Please design the middle body of an 80 mm square servo motor. It joins two end shields whose faces stand 80 mm apart, holds the stator and carries its heat to the front. Datum: front joint face, on the motor axis.

- Front shield: spigot 72.97 mm diameter, 4.5 long. Rear shield: 73.97, 4.5 long. Each carries an O-ring.
- Stator core: steel, 74.1 (-0.015/+0.075) outside, 50 long, starting 19 behind the datum. It enters from the rear.
- A 3 x 4 mm dowel on the top centreline, 44 behind the datum, stands in a notch in the core whose floor is 35.7 from the axis.
- Four M4 tie screws run the full length at (-21.5, 35.5) and its quarter turns, with x to the right and y up as seen from behind.
- M6 mounting screws at 45° on a 90 circle, with 10 mm heads, must pass outside from behind.

Peak torque is 6 N m. The body warms by about 72 K. We need 10,000 a year.

The outline, the tie-screw holes and the clearance for the mounting screws are the same along the whole length, so this is an extrusion in 6063-T6, sawn, faced, bored and anodised. The corners are cut away beyond 26 mm from the centrelines with R6, which lets a 10 mm head pass. The wall there is 2.25 mm; beside the 4.5 mm tie holes, where small flutes run down the outside, it thins to 1.8 mm.

The rear bore is 74 JS7. The core is then 0.07 to 0.19 mm tight, and a 72 K rise takes only 0.06 mm of that. Heated to 160 °C, the bore grows 74 × 23e-6 × 140 = 0.24 mm, so even the tightest core drops in. It stops on a 0.5 mm shoulder, where the bore narrows to 73 mm for the front spigot. Both mouths are opened by 0.4 mm to lead in the O-rings. The dowel hole is 2.98 mm, for a press fit.

The model, in FreeCAD:

```python
"""Housing."""

import math

import FreeCAD as App
import Part
from FreeCAD import Vector

FRAME = 80
RELIEF, RELIEF_R = 26, 6  # the corners are cut away for the mounting screws
TIE = (-21.5, 35.5)  # four tie screws, turned on by quarters
TIE_HOLE = 4.5
LEAD_IN = 0.4
FLANGE_T = 8
HOUSING_AT, HOUSING_L = FLANGE_T, 80
GROOVE_W, GROOVE_X, GROOVE_DEPTH, SIDE_GROOVE_X, SIDE_GROOVE_DEPTH = 2.5, 16.5, 3, 21.5, 4
FLUTE_R, FLUTE_X, FLUTE_Y = 0.5, -22, (33, 37)
EDGE_R = 0.5
FRONT_BORE, STATOR_BORE_FIT = 73, 74
SHEET = 0.5
SHEETS = 100
STACK_AT, STACK = 27, SHEET * SHEETS
PIN_L = 4
PIN_HOLE = 2.98
PIN_AT = STACK_AT + STACK / 2


def turned(points):
    """Half a section through the axis, from (radius, height) corners."""
    corners = [Vector(r, 0, z) for r, z in points]
    return Part.Face(Part.makePolygon(corners + corners[:1]))


def quarters(point):
    x, y = point
    return [Vector(x, y, 0), Vector(-y, x, 0), Vector(-x, -y, 0), Vector(y, -x, 0)]


def frame_outline(across, edge_r):
    """The square with its four corners relieved."""
    side = across / 2
    flat = RELIEF - edge_r
    bulge = edge_r * math.sqrt(0.5)
    centre = RELIEF + RELIEF_R
    hollow = centre - RELIEF_R * math.sqrt(0.5)
    points = [
        (side, -flat),
        (side, flat),
        (side - edge_r + bulge, flat + bulge),
        (side - edge_r, RELIEF),
        (centre, RELIEF),
        (hollow, hollow),
        (RELIEF, centre),
        (RELIEF, side - edge_r),
        (flat + bulge, side - edge_r + bulge),
        (flat, side),
    ]
    edges = []
    for p in zip(*[quarters(point) for point in points]):
        edges += [
            Part.LineSegment(p[0], p[1]).toShape(),
            Part.Arc(p[1], p[2], p[3]).toShape(),
            Part.LineSegment(p[3], p[4]).toShape(),
            Part.Arc(p[4], p[5], p[6]).toShape(),
            Part.LineSegment(p[6], p[7]).toShape(),
            Part.Arc(p[7], p[8], p[9]).toShape(),
        ]
    return Part.Face(Part.Wire(edges))


def groove(x, depth):
    """A round-bottomed groove in the +y side."""
    r = GROOVE_W / 2
    top, bottom = FRAME / 2 + depth, FRAME / 2 - depth
    a, b = Vector(x - r, top, 0), Vector(x - r, bottom + r, 0)
    c, d = Vector(x + r, bottom + r, 0), Vector(x + r, top, 0)
    wire = Part.Wire([
        Part.LineSegment(a, b).toShape(),
        Part.Arc(b, Vector(x, bottom, 0), c).toShape(),
        Part.LineSegment(c, d).toShape(),
        Part.LineSegment(d, a).toShape(),
    ])
    return Part.Face(wire).extrude(Vector(0, 0, HOUSING_L))


def flute(x, y):
    # The cylinder's seam is turned to the open side
    cylinder = Part.makeCylinder(FLUTE_R, HOUSING_L, Vector(x, y, 0))
    return cylinder.rotated(Vector(x, y, 0), Vector(0, 0, 1), 135)


def housing_profile():
    """The extruded section."""
    cuts = [groove(GROOVE_X, GROOVE_DEPTH), groove(-GROOVE_X, GROOVE_DEPTH), groove(SIDE_GROOVE_X, SIDE_GROOVE_DEPTH)]
    cuts += [flute(x, y) for x, y in [(FLUTE_X, FRAME / 2), *[(-RELIEF, y) for y in FLUTE_Y]]]
    cuts.append(Part.makeCylinder(TIE_HOLE / 2, HOUSING_L, Vector(*TIE, 0)))
    body = frame_outline(FRAME, EDGE_R).extrude(Vector(0, 0, HOUSING_L))
    return body.cut([c.rotated(Vector(0, 0, 0), Vector(0, 0, 1), 90 * i) for i in range(4) for c in cuts])


shoulder, front, rear = STACK_AT - HOUSING_AT, FRONT_BORE / 2, STATOR_BORE_FIT / 2
housing = housing_profile()
# The stator goes in from the rear, against the shoulder
bore = turned([(0, 0), (front + LEAD_IN, 0), (front, 2 * LEAD_IN), (front, shoulder), (rear, shoulder),
               (rear, HOUSING_L - 2 * LEAD_IN), (rear + LEAD_IN, HOUSING_L), (0, HOUSING_L)])
housing = housing.cut(bore.revolve(Vector(0, 0, 0), Vector(0, 0, 1), 360))
# Reamed hole for the stator's dowel
housing = housing.cut(Part.makeCylinder(PIN_HOLE / 2, PIN_L, Vector(0, FRAME / 2, PIN_AT - HOUSING_AT), Vector(0, -1, 0)))

result = housing.removeSplitter()
Part.show(result)
```
